A 900 mm engine cooling fan draws air through a box-shaped guard, and this part closes one of its two upright sides. Positions are from the fan's axis. The guard's rear panel ends 540 mm to the side and is 1,000 mm high; its inner face is 133 mm behind the fan's shroud plate. That plate reaches 603 mm to the side and takes M8 bolts at 575 mm, at heights of 155 and 465 mm above and below the axis. Air should enter here too, but a 12 mm test finger must not. The guard is fitted in one piece. 600 sides are needed a year.

The side has to span 133 mm and also bolt the guard to the shroud. One fold does both: a panel 133 mm deep and 1,000 mm high, with a 63 mm flange turned outward against the shroud plate. Turned outward, the bolts can be reached without opening the guard.

I cut it from 1.5 mm DC01 by laser and fold it on a press brake. No press tool is needed, and the slots cost only cutting time.

The 90 slots, five across and eighteen high, are 10 mm wide and 47 mm long, so the test finger cannot pass. At a pitch of 18 x 54 mm they open 48% of the slotted field. Four 9 mm holes in the flange match the shroud's bolts.

Their distance from the fan sets the width. The blades stand out behind the shroud's ring, and their tips pass 90 mm from this panel. Slots of 11 mm would also stop the test finger and would open 53% of the field, but for slots over 10 and up to 12 mm, ISO 13857 asks for 100 mm, so they would be 10 mm too near. For slots of 10 mm, 80 mm is enough.

CAD program (CadQuery, mm):

```python
"""Guard side."""

import cadquery as cq

BEND_R = {0.3: 0.3, 1: 1.5, 1.5: 2, 2: 2.5, 3: 4, 4: 5, 5: 6.5, 6: 8, 10: 15}  # inside radius by sheet thickness
CLEAR = {3: 3.4, 4: 4.5, 5: 5.5, 6: 6.6, 8: 9, 10: 11, 12: 13.5, 16: 17.5}
SIDE_X = 2350
SIDE_Y = 542
SIDE_FLANGE = 63
SHROUD_T = 2
GUARD_X, GUARD_HALF, GUARD_H, GUARD_T = 2215, 540, 1000, 1.5
GUARD_BOLT_Y, GUARD_BOLT_Z = 575, (-465, -155, 155, 465)
GUARD_SLOT = (10, 47)  # no wider: the fan's tips pass 90 mm away (ISO 13857)
GUARD_PITCH = (18, 54)

GUARD_D = SIDE_X - SHROUD_T - GUARD_X
SHROUD_HALF = SIDE_Y + SIDE_FLANGE - 2


def make_guard_side():
    """From its rear edge, at the fan's height."""
    r = BEND_R[GUARD_T]
    inner_x = GUARD_D - GUARD_T
    flange_y = GUARD_HALF - SHROUD_HALF

    sheet = (
        cq.Workplane("XY", origin=(0, 0, -GUARD_H / 2))
        .moveTo(0, 0)
        .lineTo(inner_x - r, 0)
        .tangentArcPoint((inner_x, -r), relative=False)
        .lineTo(inner_x, flange_y)
        .lineTo(GUARD_D, flange_y)
        .lineTo(GUARD_D, -r)
        .tangentArcPoint((inner_x - r, GUARD_T), relative=False)
        .lineTo(0, GUARD_T)
        .close()
        .extrude(GUARD_H)
    )
    slots = (
        cq.Workplane("XZ", origin=(GUARD_D / 2, 0, 0))
        .rarray(*GUARD_PITCH, 5, 18)
        .rect(*GUARD_SLOT)
        .extrude(-GUARD_T)
    )
    bolt_holes = (
        cq.Workplane("YZ", origin=(inner_x, 0, 0))
        .pushPoints([(GUARD_HALF - GUARD_BOLT_Y, z) for z in GUARD_BOLT_Z])
        .circle(CLEAR[8] / 2)
        .extrude(GUARD_T)
    )
    return sheet.cut(slots).cut(bolt_holes)


result = make_guard_side()
```
